Each rear caster of a 310 kg floor scrubber rides on a sprung arm. The spring's upper end needs a seat under the chassis.

- Chassis: 6 mm mild steel floor, welded and coated, with a 9 mm hole on the spring's axis. A battery tray lies directly on its top face, so nothing may stand out there.
- Spring: 47 mm outside, 4.5 mm wire, pushing up with 490 N at rest and about 735 N at full travel.
- A rubber buffer, 35 mm across with a 10 mm bore, is glued to the seat inside the spring.
- A shoulder screw on the same axis limits the arm's drop. It comes from below, has a 10 mm shoulder and an M8 thread 13 mm long, and must pull up against the seat.
- Two per machine, 600 a year; splashed with dirty water.

A screw thread 13 mm long has to end below the battery tray, and that sets the thickness. With an 8 mm disc under the 6 mm floor there are 14 mm to hide it in; a 6 mm disc would let the tip stand 1 mm proud.

The thread is tapped in the disc alone, since the floor's hole is a clearance hole. The relief neck under the screw's shoulder takes up about 3 of the disc's 8 mm, and the 5 mm of thread that engage are still ample for a few hundred newtons.

The disc is 52 mm across, so the 47 mm spring sits wholly on it with 2.5 mm to spare all round. It needs no rim to centre the spring, because the rubber buffer inside does that.

Mild steel welds to the floor round its edge and is coated with it. The disc is laser cut from plate, then drilled and tapped.

CAD program (OpenSCAD, mm):

```openscad
// Spring pad.

$fn = 96;

HEAVY_T = 8;
CASTER_SPRING_OUTER = 47;
HOLE_D = 8;
eps = 0.01;

translate([0, 0, -HEAVY_T])
    difference() {
        cylinder(d = CASTER_SPRING_OUTER + 5, h = HEAVY_T);
        translate([0, 0, -eps])
            cylinder(d = HOLE_D, h = HEAVY_T + 2 * eps);
    }
```
